In a robot's hips and ankles, two servos at right angles form a block, and one of these lies on each side of the pitch servo; eight a year. From the pitch axis: the servo's tail hangs 52.1 down. Its flange has M2.5 threads 17.3 fore and aft at 8 and 30 down, and 11 fore and aft at 49.3 down; the first four are to be checked on a servo before the plates are cut. A raised lid, 28 wide, runs from 45.6 down to 13 up. A front plate stands 21 ahead, with M2 screws 8 up and 15 down and a 2 mm dowel 3.5 down. A saddle stands 24 behind, with M2 screws 9 up and 42 down and a dowel 4.5 up. Screw heads stand 2.5 out of the saddle at 8 and 30 down. Limb plates swing 7 outside the flange. The roll servo's 10 N m reaches the two sides, 43 apart, through the saddle.

Everything that joins this plate at front and rear does so through its edges, which sets the thickness. At 4 mm, an M2 thread or a 2 mm dowel has 1 mm of metal on either side. With button heads of 1.4 on its outer face, 1.6 mm remains to the swinging limb plates.

The roll torque arrives as 10 N m / 43 mm = 233 N up or down at the rear edge. A dowel there takes it and also sets the saddle's height; the screws clamp. The dowel holes are blind, 4 deep, so a dowel can be pressed to the floor and always stands out the same.

A slot 28.6 wide, open at the top, passes the servo's lid. The rear edge is set back 3 mm between the saddle's screws, which leaves 0.5 to the heads there. Since all edge holes lie at mid-thickness, one milled 6061-T6 plate serves left and right. It is anodised black.

The part in CadQuery (millimetres):

```python
"""Block side."""

import cadquery as cq

SIDES = (1, -1)  # aft and fore of the pitch axis
M2 = 2.0
CLEAR_M25 = 2.7
DOWEL_D, DOWEL_SUNK = 2, 4
SERVO_HEAD = 13  # axis to the head end
LID_W = 28
LID_SHORT = 6.5  # the lids end short of the tail
FLANGE_X = 17.3
FLANGE_YS = (-8, -30)
TAIL_X, TAIL_IN = 11, 2.8  # the pair of holes at the tail
LID_PLAY = 0.3
CUT_W = LID_W + 2 * LID_PLAY
LARGE_TAIL = 65.1 - SERVO_HEAD  # MX106
BLOCK_T = 4
BLOCK_FRONT = 21
BLOCK_BACK = 24
BLOCK_TOP = 13
FRONT_SCREW_ZS, FRONT_DOWEL_Z = (8, -15), -3.5
SADDLE_SCREW_ZS, SADDLE_DOWEL_Z = (9, -42), 4.5


def side_points():
    return [(s * FLANGE_X, y) for s in SIDES for y in FLANGE_YS]


def tail_points(tail):
    return [(s * TAIL_X, TAIL_IN - tail) for s in SIDES]


def flange_points(tail):
    return side_points() + tail_points(tail)


def servo_seat(tail):
    """The opening for a servo's lid and horn, with the holes for its flange screws."""
    y0, y1 = LID_SHORT - LID_PLAY - tail, 2 * SERVO_HEAD
    opening = (
        cq.Workplane("XY")
        .center(0, (y0 + y1) / 2)
        .rect(CUT_W, y1 - y0)
        .extrude(BLOCK_T)
        .edges("|Z").edges("<Y")
        .fillet(2.2)
    )
    screws = cq.Workplane("XY").pushPoints(flange_points(tail)).circle(CLEAR_M25 / 2).extrude(BLOCK_T)
    return opening.union(screws)


def edge_holes(x, ys, d, depth):
    """Holes that start on the edge at x and run along x; a negative depth runs forward."""
    return (
        cq.Workplane("YZ", origin=(x, 0, BLOCK_T / 2))
        .pushPoints([(y, 0) for y in ys])
        .circle(d / 2)
        .extrude(depth)
    )


def make_block_side():
    """Lies on a pitch servo's flange; x points backward. The rear edge is cut away for the saddle's screw heads."""
    return (
        cq.Workplane("XY")
        .polyline([(-BLOCK_FRONT, BLOCK_TOP), (-BLOCK_FRONT, -38), (-14, -LARGE_TAIL - 1), (17, -LARGE_TAIL - 1), (BLOCK_BACK, -47), (BLOCK_BACK, -38),
                   (BLOCK_FRONT, -35), (BLOCK_FRONT, -1), (BLOCK_BACK, 2), (BLOCK_BACK, BLOCK_TOP)])
        .close()
        .extrude(BLOCK_T)
        .edges("|Z")
        .fillet(2.2)
        .cut(servo_seat(LARGE_TAIL))
        .cut(edge_holes(-BLOCK_FRONT, FRONT_SCREW_ZS, M2, BLOCK_FRONT))
        .cut(edge_holes(BLOCK_BACK, SADDLE_SCREW_ZS, M2, -BLOCK_BACK))
        # the dowels line up the front plate, which carries the roll axis's front bearing, with the saddle, which carries the roll servo
        .cut(edge_holes(-BLOCK_FRONT, [FRONT_DOWEL_Z], DOWEL_D, DOWEL_SUNK))
        .cut(edge_holes(BLOCK_BACK, [SADDLE_DOWEL_Z], DOWEL_D, -DOWEL_SUNK))
    )


result = make_block_side()
```
